This sleeve sits on the rear end of a robot joint's hollow motor shaft and carries three things: a slip clutch, an encoder disc and a small bearing. 120 a year.

Datum: the rear motor bearing's inner ring, 28.8 mm across; distances run away from the motor.
- Shaft: 25.01 mm, ends at 10 mm.
- End plate: 34 mm opening, outer face at 2.5 mm.
- Clutch: a toothed disc, 2.5 mm thick with a 28.15 mm bore, must lie between 6.5 and 9 mm. A 1 mm friction washer lies on each side of it, then come a spring (2.5 mm fitted, 480 N) and an M28 x 0.75 nut, 3.5 mm thick, set with a spanner from the rear. The washers must turn with the sleeve; the clutch slips at 2.2 N·m. A third of the hubs get a lighter spring, 85 N at the same height, and slip at 0.4 N·m.
- Encoder disc: bore 27 mm, 2 mm thick, rear face at 19.5 mm.
- Bearing 23 x 4 mm, rear face also at 19.5 mm, for a 17 mm tube.

A circuit board starts at 22.5 mm.

Everything here must run true to the shaft, so one turned piece in C45 carries it all. Its bore is 24.98 mm, a 0.03 mm press on the shaft over 10 mm.

The spring needs something to push against. A 35 mm flange, 2 mm thick, stands on the motor side, 1 mm clear of the end plate, so the nut faces the rear where the spanner comes in. The spring's 480 N runs from nut to flange within the hub and never loads the press fit.

The sleeve is 28 mm across, with 6 mm of fine thread at its rear. Two milled flats, 26.6 mm apart, key the washers while the toothed disc turns free on the round. They leave a 0.8 mm wall. The round has only 1.5 mm, which is why the thread is fine.

At the end, a 26.98 mm step centres the encoder disc and a 22.99 mm bore takes the bearing.

The part in CadQuery (millimetres):

```python
"""Large brake hub. Pressed on the motor shaft while the shaft's bare front end stands on the anvil. Its sleeve carries the slip clutch, its end the code disc and the cable tube's bearing.
The brief's datum, the rear face of the bearing's inner ring, lies at Z = -111.5; the brief's distances run from there toward -Z."""

import cadquery as cq

BEARING_FIT = 0.01
SHAFT_FLAT = 0.7
HUB_FLANGE_T = 2
CODE_T = 2
HUB_PRESS = 0.03
CLOSE_FIT = 0.02
EDGE, STEP_EDGE = 0.3, 0.2

ball = (25, 37, 7)
tube_ball = (17, 23, 4)
sleeve, flange = 28, 35
code = (27, 37)
rear_z = -111.5
pack_z = -117
code_z = -131

RIGHT, LEFT = 1, -1  # the two sides of the sleeve that get a flat


def turned_brake_hub():
    """Without flats and groove. The large hub's flange lies toward the motor, so that a spanner reaches its nut."""
    bore = (ball[0] + BEARING_FIT - HUB_PRESS) / 2
    seat = (tube_ball[1] - BEARING_FIT) / 2
    journal = (code[0] - CLOSE_FIT) / 2
    step, floor, back = code_z + CODE_T, code_z + tube_ball[2], pack_z + HUB_FLANGE_T
    return (
        cq.Workplane("XZ")
        .polyline([
            (bore, rear_z - EDGE), (bore + EDGE, rear_z),
            (sleeve / 2 - EDGE, rear_z), (sleeve / 2, rear_z - EDGE),
            (sleeve / 2, back),
            (flange / 2 - EDGE, back), (flange / 2, back - EDGE),
            (flange / 2, pack_z),
            (sleeve / 2, pack_z),
            (sleeve / 2, step + STEP_EDGE), (sleeve / 2 - STEP_EDGE, step),
            (journal, step),
            (journal, code_z + EDGE), (journal - EDGE, code_z),
            (seat + EDGE, code_z), (seat, code_z + EDGE),
            (seat, floor),
            (bore, floor),
        ])
        .close()
        .revolve(360, (0, 0), (0, 1))
    )


flats = (
    cq.Workplane("XY", origin=(0, 0, code_z))
    .pushPoints([(side * (sleeve / 2 - SHAFT_FLAT + flange / 2), 0) for side in (RIGHT, LEFT)])
    .rect(flange, flange)
    .extrude(pack_z - code_z)
)

result = turned_brake_hub().cut(flats)
```
